Two levers and a blade of a hose cutter turn on this part, which also takes the screw that holds them together.

Measured along the pivot axis from mid-width: the outer cheeks reach 11 mm to each side and are bored 7 mm. Between them runs a lever 15.1 mm wide, also bored 7 mm, with a 1.4 mm hardened blade at its centre, bored 7.1 mm. The cheeks stand 15.2 mm apart inside, and the screw must be able to draw them in to remove play, now and after wear. The far cheek has a hexagonal recess, 10.9 mm across flats and 1.3 mm deep, and at its floor the bore is countersunk to 7.4 mm, 0.2 mm deep. An M4 x 6 screw comes from the near side, and its head bears on that cheek.

At worst the blade presses on the centre with 2,430 N, shared by the lever (960 N) and the cheeks (1,470 N). The joint is greased but gets wet. We build 20,000 tools a year, with one in each.

The blade's 2,430 N falls on a strip only 1.4 mm wide: 2,430 / (7 x 1.4) = 248 MPa. That calls for a hard surface, so the part is cold headed from bolt steel 23MnB4, drilled, tapped, hardened, ground and blackened.

The shank is ground to 6.97 mm, for 0.03 mm of play in the bores. It is 20.2 mm long and ends 0.5 mm below the near cheek's outside, so the screw clamps the cheeks and not the shank. The hole is drilled 9.6 mm deep at full width, which ends 0.2 mm short of the blade. The drill's point, about 1 mm long and not drawn, runs on under the blade, but takes only about 2% off the shank's bending strength. Bending there is about 280 MPa. The thread is 7.5 mm deep, 2 mm more than the screw uses.

The hexagon head, 10 mm across flats, can't turn in its recess while the screw is tightened. A radius under the head avoids a sharp corner. It is kept to 0.2 mm, which clears the 0.2 mm deep countersink; 0.4 mm would foul it and hold the head about 0.1 mm off the recess floor. A chamfer at the other end leads the shank through the bores.

CAD program (CadQuery, mm):

```python
"""Sleeve nut.

Z runs along the pivot axis towards the screw. Its zero is the underside of the head, 9.7 mm from mid-width
on the far side.
"""

import math

import cadquery as cq

PIVOT_BORE = 7
WIDTH = 22
HOLE_CHAMFER = 0.3
NUT_AF = 10
NUT_HEAD = 2.5
NUT_CHAMFER = 1.2
NUT_POCKET = 1.3
SLEEVE_D, SLEEVE_EDGE, NUT_BLANK_D = PIVOT_BORE - 0.03, 0.4, 12
HEAD_R = 0.2  # under the head; clears the countersink at the recess floor
TAKE_UP = 0.5  # the sleeve ends below the near cheek's outside, so the screw draws the cheeks up to the lever
SLEEVE_LENGTH = WIDTH - NUT_POCKET - TAKE_UP
THREAD = 4
PITCH = 0.7
THREAD_DEPTH = 7.5
DRILL_DEPTH = 9.6

blank = (
    cq.Workplane("XZ")
    .moveTo(0, -NUT_HEAD)
    .lineTo(NUT_BLANK_D / 2 - NUT_CHAMFER, -NUT_HEAD)
    .lineTo(NUT_BLANK_D / 2, -NUT_HEAD + NUT_CHAMFER)
    .lineTo(NUT_BLANK_D / 2, 0)
    .lineTo(SLEEVE_D / 2 + HEAD_R, 0)
    .tangentArcPoint((-HEAD_R, HEAD_R), relative=True)
    .lineTo(SLEEVE_D / 2, SLEEVE_LENGTH - SLEEVE_EDGE)
    .lineTo(SLEEVE_D / 2 - SLEEVE_EDGE, SLEEVE_LENGTH)
    .lineTo(0, SLEEVE_LENGTH)
    .close()
    .revolve(360, (0, 0, 0), (0, 1, 0))
)

hexagon = (
    cq.Workplane("XY")
    .polygon(6, NUT_AF / math.cos(math.pi / 6))
    .extrude(WIDTH, both=True)
)

nut = (
    blank.intersect(hexagon)
    .faces(">Z").workplane(origin=(0, 0, 0))
    .hole(THREAD - PITCH, DRILL_DEPTH)
    .faces(">Z").workplane(origin=(0, 0, 0))
    .cskHole(THREAD, THREAD + 2 * HOLE_CHAMFER, 90, THREAD_DEPTH)
)

result = nut
```
